Needed: a crank for a toy's feeder, 60,000 a year. It turns at 50 rpm and moves an acetal slider to and fro with a pin that runs in the slider's window.

Datum: the rear end of its steel shaft, which is 2 mm thick and knurled.
- Bearing wall: its face is 6.7 in front of the datum. The crank runs close to it and limits the shaft's end play.
- Pin: 4.5 across, 8.5 from the axis.
- Slider: its plate lies from 2.6 to 5.4 behind the datum; the pin must pass right through. A fixed wall stands 9.6 behind.
- Another wall passes 11.7 from the axis.
- In a jam the pin carries 4.2 N and the hub 36 mN m.
- The crank is pressed on, and the press must end on a positive stop.

Nylon runs well against the acetal slider, and moulding makes hub, disc and pin in one piece.

The hub starts 6.55 mm in front of the datum, just short of the wall. Its bore is 1.97 and blind, so the shaft's end stops the press. The body is a disc 22 across, which reaches just past the pin's outer edge and stays 0.7 from the side wall. It is dished to a web and a rim of 1.5 mm each.

The pin stands 8 mm out of the disc and ends 7.4 behind the datum, 2 beyond the slider's plate. It is cored with a 2.2 mm hole, which leaves a wall of about 1.2 mm, close to the rest, and so avoids a sink mark on the running face. Strength is ample: 4.2 N at 4.6 mm bends it with 19 / 8.8 = 2 MPa. A rib 2.4 wide ties it to the hub and stays clear of the slider.

The model, in CadQuery:

```python
"""The crank. z runs to the rear from the hub's front end, so the datum, the shaft's rear end, is at z = 6.55.

CAM_Y and CAM_SHAFT_END are stations along the toy, where the datum is at 147.6.
"""

import math
import cadquery as cq

WALL = 1.5
DRAFT = 0.6
AXLE_D = 2
PRESS = 0.03
CAM_Y = (141.05, 143.6, 147, 149.8, 155)
CAM_D, THROW, PIN_D = 22, 8.5, 4.5
CAM_SHAFT_END = 147.6


def stations(values):
    return [v - values[0] for v in values[1:]]


def turned(points):
    """A solid turned about z from a closed profile of (radius, z) points."""
    return cq.Workplane("XZ").polyline(points).close().revolve(360, (0, 0), (0, 1))


def make_cam():
    rim, back, web, pin = stations(CAM_Y)
    floor = back - WALL
    slope = math.tan(math.radians(1))
    inner_slope = math.tan(math.radians(2))

    # cupped disc with its hub and rear boss
    body = turned([
        (0, 0),
        (2.6 - (back - 1) * slope, 0),
        (2.6 - (WALL - 1) * slope, floor),
        (CAM_D / 2 - 1.5 - (floor - rim) * inner_slope, floor),
        (CAM_D / 2 - 1.5, rim),
        (CAM_D / 2 - (back - rim) * slope, rim),
        (CAM_D / 2, back),
        (2.5, back),
        (2.5 - (web - back) * slope, web),
        (0, web),
    ])

    # web and crank pin
    arm = (
        cq.Workplane("XY", origin=(THROW / 2, 0, back))
        .rect(THROW, 2.4)
        .extrude(web - back - 0.3, taper=1)
    )
    crank_pin = (
        cq.Workplane("XY", origin=(THROW, 0, back))
        .circle((PIN_D + 0.06) / 2)
        .extrude(pin - back, taper=DRAFT)
    )
    pin_hole = (
        cq.Workplane("XY", origin=(THROW, 0, pin))
        .workplane(invert=True)
        .circle(2.2 / 2)
        .extrude(pin - back, taper=DRAFT)
    )

    # blind shaft bore with a 45 degree lead-in
    bore_r = (AXLE_D - PRESS) / 2
    lead_r = (AXLE_D + 0.4) / 2
    shaft_end = CAM_SHAFT_END - CAM_Y[0]
    bore = turned([
        (0, 0),
        (lead_r, 0),
        (bore_r, lead_r - bore_r),
        (bore_r, shaft_end),
        (0, shaft_end),
    ])

    return body.union(arm).union(crank_pin).cut(pin_hole).cut(bore)


result = make_cam()
```
